This part carries the axle of a robot's drive wheel, so that the gearmotor behind it feels no wheel load. From the outer face of a 3 mm bracket as datum, it centres in a 25 mm hole that the gearhead's pilot fills for 2 mm, and shares four M4 screws on a 35 mm circle; the axle has a 16 mm socket from 1 to 18 mm, whose M4 set screw at 8 mm is tightened last, and then runs in two 8 × 22 × 7 mm bearings from 19 to 33 mm, while the wheel's full hub begins at 38 mm and its tyre is centred at 50 mm. Between 28 and 31 mm the part passes a window 32 mm wide and 40 mm high, and it must stop the wheel's 13 mm of vertical travel there. A ridge under the wheel can load it with 210 N; 4,000 a year, indoors.

The window fixes the outside: 40 − 13 = 27 mm. Inside it the 22 mm bearings leave a wall of 2.5 mm, and 2.0 mm at the circlip's groove. Aluminium bar turns quickly and is stiff enough at that wall.

With the bearings' middles 7 mm apart and the tyre 20.5 mm beyond the outer one, 210 N puts 210 × 27.5 / 7 = 825 N on the outer bearing, which a 608 bears at rest. They sit between a shoulder and a circlip, in a seat bored in one set-up so that they line up.

The spigot is only 0.6 mm long: with the gearhead's 2 mm it fills 2.6 of the bracket's 3 mm. The bracket's steel sheet can be 0.2 mm thin, and a spigot of 0.9 mm would then meet the gearhead's pilot and hold the flange 0.1 mm off its seat. At 0.6 mm there is 0.2 mm between them even on such a sheet, and 0.4 mm behind the spigot's chamfer to centre by. An 18 mm bore clears the axle's socket by 1 mm all round. A 5 mm hole in the side, 8 mm from the face, lets a key reach the set screw. The length is 36 mm, 2 mm short of the wheel's full hub.

The model, in OpenSCAD:

```openscad
// Axle housing. Holds two 608 bearings between a shoulder and a circlip. Its spigot shares the bracket's reamed hole with the gearhead's pilot; a key reaches the set screw through its side.

$fn = 96;
eps = 0.01;

CLEAR_M4 = 4.5;
PLATE = 3;
MOTOR_Y = 112;
MOTOR_PCD = 35;
MOTOR_PILOT = 25;
WEB_OUT = MOTOR_Y + PLATE;
BARREL_D = 27;
BARREL_FLANGE = 4;
BARREL_SPIGOT = 0.6;  // the spigot clears the gearhead's pilot even in a thin sheet
COUPLING_L = 19;
BEARING_W = 7;
KEY_HOLE = 5;
SET_SCREW_Y = 123;

BARREL_DEPTH = COUPLING_L + 2 * BEARING_W;
BARREL_GROOVE = [23, 1.1];  // DIN 472 for a bore of 22
BARREL_L = BARREL_DEPTH + 3;
BARREL_BORE = 18;
BARREL_SEAT_R = 10.993;  // the seat is M7
SPIGOT_R = MOTOR_PILOT / 2 - 0.02;

// Profiles as [radius, z], from the top down the outside and back up the bore
BARREL_OUTSIDE = [
    [BARREL_D / 2 - 0.5, BARREL_L],
    [BARREL_D / 2, BARREL_L - 0.5],
    [BARREL_D / 2, BARREL_FLANGE],
    [21.25, BARREL_FLANGE],
    [21.25, 0]
];
BARREL_PILOT = [
    [SPIGOT_R, 0],
    [SPIGOT_R, 0.2 - BARREL_SPIGOT],
    [SPIGOT_R - 0.2, -BARREL_SPIGOT]
];
BARREL_SEAT = [
    [BARREL_BORE / 2, COUPLING_L],
    [BARREL_SEAT_R, COUPLING_L],
    [BARREL_SEAT_R, BARREL_L - 0.5],
    [11.5, BARREL_L]
];

module barrel() {
    rotate_extrude()
        polygon(concat(
            BARREL_OUTSIDE,
            BARREL_PILOT,
            [[BARREL_BORE / 2, -BARREL_SPIGOT]],
            BARREL_SEAT
        ));
}

module circlip_groove() {
    translate([0, 0, BARREL_DEPTH])
        cylinder(d = BARREL_GROOVE[0], h = BARREL_GROOVE[1]);
}

module key_hole() {
    translate([0, 0, SET_SCREW_Y - WEB_OUT])
        rotate([0, 90, 0])
            cylinder(d = KEY_HOLE, h = BARREL_D);
}

module motor_screws() {
    for (a = [45, 135, 225, 315])
        rotate([0, 0, a])
            translate([MOTOR_PCD / 2, 0, -eps])
                cylinder(d = CLEAR_M4, h = BARREL_FLANGE + 2 * eps);
}

difference() {
    barrel();
    circlip_groove();
    key_hole();
    motor_screws();
}
```
